A toy's flying hand wears a push button on the index finger, pressed by the thumb. Design the shell round its switch. Origin under the switch's centre, z 0 the shell's open side, x along the finger strap; millimetres.
- Switch: 6 x 6 x 3.6, standing on z 0. Its round cap is 5.5 across and rises to z 6.3; it must move freely and stay proud.
- A back plate closes the open side and is glued on. It has two pegs, 1.5 in diameter and 2.8 high, at y ±5.6.
- A twin lead, two cores of 0.7 side by side, leaves toward +x at about z 1.4.
- Keep it within 15 x 18, with no sharp edges against the neighbouring finger.
- 200,000 a year.

The shell is a small ABS moulding, 12 x 15 x 5 mm, open on one side so that everything drops in before the back is glued. Its top edges are rounded by 1 mm.

The switch lies in a pocket 6.3 mm wide that runs nearly the length of the shell, which leaves room for the leads' joints at its ends. The roof over it is 1.4 mm thick. Its round hole, 5.9 mm, gives the cap, when centred, about 0.2 mm all round but is smaller than the square switch, so the switch cannot come out. The cap stands 1.3 mm above the shell.

Two ribs hold the switch lengthways. The pocket is 10 mm long and the switch 6 mm, which leaves 2 mm at each end, so without them a tug on the lead would draw the cap against the edge of its hole, where it rubs or sticks. The ribs stand under the roof, one at each end, 0.8 mm wide on the middle line, from the end wall to x ±3.1 and down to z 2.7. They leave the switch 0.1 mm each way, less than the cap's gap, and the lead passes below them.

Two holes of 1.62 mm take the back's pegs and leave 0.06 mm for glue. A round-topped notch, 1.6 mm wide, lets the lead out at the end.

Beside each peg hole the solid flanks are cored out by two pockets. This evens out the walls, so that the outside does not sink.

CAD program (build123d, mm):

```python
"""Button housing."""

import math
from functools import cache
from build123d import *

WALL = 1.0
DRAFT = 1.0
PEG_HOLE_D = 1.62
FINGER_L, FINGER_W, FINGER_H, FINGER_PEG_Y = 12.0, 15.0, 5.0, 5.6
FINGER_SWITCH_W = 6.0
FINGER_SWITCH_H = 3.6
FINGER_CAP_D = 5.5


def lean(height, angle=DRAFT):
    return height * math.tan(math.radians(angle))


def pin(d, z0, z1, at=(0, 0), draft=DRAFT):
    """A drafted boss or cored hole: d across at z0, narrower toward z1."""
    plane = Plane((*at, z0), z_dir=(0, 0, 1 if z1 > z0 else -1))
    if not draft:
        return Solid.make_cylinder(d / 2, abs(z1 - z0), plane)
    return Solid.make_cone(d / 2, d / 2 - lean(abs(z1 - z0), draft), abs(z1 - z0), plane)


def pilot(d, z0, z1, at=(0, 0)):
    """A straight hole with a lead-in at its mouth, z0."""
    return pin(d, z0, z1, at, 0) + pin(d + 0.4, z0, z0 + math.copysign(0.3, z1 - z0), at, 45)


def drafted(sketch, z0, z1, draft=DRAFT):
    """The sketch, laid at z0 and drawn toward z1 with draft."""
    face = sketch.faces()[0]
    if face.normal_at().Z * (z1 - z0) < 0:
        face = -face
    with BuildPart() as prism:
        extrude(Pos(0, 0, z0) * face, amount=abs(z1 - z0), taper=draft)
    return prism.part


def pad(w, l, r=0, at=(0, 0)):
    with BuildSketch() as sketch:
        with Locations(at):
            RectangleRounded(w, l, r) if r else Rectangle(w, l)
    return sketch.sketch


def arch(w, z0, top, x0, x1, draft=4):
    """A round-topped bar along x, w wide at its flat foot."""
    s, c = math.sin(math.radians(draft)), math.cos(math.radians(draft))
    r = (w / 2 * c - (top - z0) * s) / (1 - s)
    with BuildPart() as bar:
        with BuildSketch(Plane.YZ.offset(x0)):
            with BuildLine():
                Polyline((-r * c, top - r + r * s), (-w / 2, z0), (w / 2, z0), (r * c, top - r + r * s))
                ThreePointArc((r * c, top - r + r * s), (0, top), (-r * c, top - r + r * s))
            make_face()
        extrude(amount=x1 - x0)
    return bar.part


def cup(outline, rim_z, floor_z, edge_r, draft=1.5):
    """A drafted solid from its rim to its floor, whose edge is rounded."""
    solid = drafted(outline, rim_z, floor_z, draft)
    return solid.fillet(edge_r, solid.edges().group_by(Axis.Z)[-1 if floor_z > rim_z else 0])


def finger_housing_skin():
    return cup(pad(FINGER_L, FINGER_W, 1.6), 0, FINGER_H, 1.0)


@cache
def make_button_housing():
    with BuildPart() as housing:
        add(finger_housing_skin())
        add(drafted(pad(FINGER_L - 2 * WALL, FINGER_SWITCH_W + 0.3, 0.4), 0, FINGER_SWITCH_H), mode=Mode.SUBTRACT)
        # Ribs under the roof stop the switch lengthways, 0.1 from its ends; the lead passes below them
        add([drafted(pad(2.4, 0.8, 0, (way * (FINGER_SWITCH_W / 2 + 1.3), 0)), FINGER_SWITCH_H + 0.2, 2.7) for way in (-1, 1)])
        add(pin(FINGER_CAP_D + 0.4, FINGER_SWITCH_H, FINGER_H), mode=Mode.SUBTRACT)
        add(arch(1.6, 0, 2.6, FINGER_L / 2 - 2, FINGER_L / 2 + 1, 2), mode=Mode.SUBTRACT)
        for way in (-1, 1):  # peg holes and corings
            add(pilot(PEG_HOLE_D, 0, FINGER_H - WALL, (0, way * FINGER_PEG_Y)), mode=Mode.SUBTRACT)
            add([drafted(pad(3, 2.3, 0.5, (x, way * (FINGER_PEG_Y - 0.3))), 0, FINGER_H - WALL) for x in (-3.3, 3.3)], mode=Mode.SUBTRACT)
    return housing.part


result = make_button_housing()
```
